The battery of our floor robot must sit without rattling, yet slide out by hand for service. It weighs 12 kg and measures 170 x 320 x 160 mm, with 5 mm rounds on its edges. All round its sides, ends and top there is a gap of 5 mm to the metal.

I'd like one pad that suits all six places, so 1,200 a year. Heights are from the face the battery stands on. On one side there is a plain strip of plate, 0 to 31 mm up, below a window. On the other is a rail whose flat face runs from 7.5 to 36 mm. Over the battery goes a strap 40 mm wide, with two pads on top and one on each end, where it is 165 mm high. Hard braking puts about 30 N on one end pad. The space is dry to damp.

One size has to fit the tightest place. The rail has 28.5 mm of flat height, but the plate strip only 26 mm, from the end of the battery's round at 5 mm up to the window at 31. The pad is therefore 24 mm wide, which also leaves 8 mm on each side of the strap. At 120 mm long it fits the strap's ends clear of the bends.

It is 7 mm thick for a gap of 5, so it is squeezed by 29%. That holds the battery against rattle and takes up the scatter of bent metal, while foam still gives enough to let the battery slide.

Braking loads one pad with 30 N over 120 x 24 mm, about 10 kPa on top of the squeeze.

A plain rectangle die-cut from foam sheet needs only a simple knife, and with six alike in each machine nobody can fit the wrong one.

CAD program (build123d, mm):

```python
"""Battery pad, lying flat: z = 0 is its face on the metal, not the face the battery stands on."""

import math
from build123d import *

SEAL_T = 7


def across(axis, at):
    """The sketch plane across an axis. Its coordinates are (y, z) for x, (x, z) for y and (x, y) for z."""
    if isinstance(axis, Plane):
        return axis.offset(at)
    return {"x": Plane.YZ.offset(at), "y": Plane.XZ.offset(-at), "z": Plane.XY.offset(at)}[axis]


def outline(corners):
    """A face through corners (u, v) or (u, v, radius)."""
    edges, ends = [], []
    for before, corner, after in zip([corners[-1], *corners], corners, [*corners[1:], corners[0]]):
        at = Vector(*corner[:2])
        a, b = ((Vector(*p[:2]) - at).normalized() for p in (before, after))
        radius, half = corner[2] if len(corner) > 2 else 0, math.radians(a.get_angle(b)) / 2
        ends.append([at + way * radius / math.tan(half) for way in (a, b)])
        if radius:
            edges.append(Edge.make_three_point_arc(ends[-1][0], at + (a + b).normalized() * radius * (1 / math.sin(half) - 1), ends[-1][1]))
    edges += [Edge.make_line(p[1], q[0]) for p, q in zip(ends, [*ends[1:], ends[0]]) if (p[1] - q[0]).length > 1e-5]
    return Face(Wire.combine(edges)[0])


def rect(u0, u1, v0, v1, radius=0):
    return [(u0, v0, radius), (u1, v0, radius), (u1, v1, radius), (u0, v1, radius)]


def prism(axis, corners, start, end, mode=Mode.ADD):
    """Extrudes an outline along an axis."""
    face = outline(corners) if isinstance(corners, list) else corners
    return extrude(across(axis, min(start, end)) * face, abs(end - start), dir=axis.z_dir if isinstance(axis, Plane) else [axis == k for k in "xyz"], mode=mode)


def block(x0, x1, y0, y1, z0, z1, radius=0, mode=Mode.ADD):
    return prism("z", rect(x0, x1, y0, y1, radius), z0, z1, mode)


with BuildPart() as pad:
    block(-60, 60, -12, 12, 0, SEAL_T)

result = pad.part
```
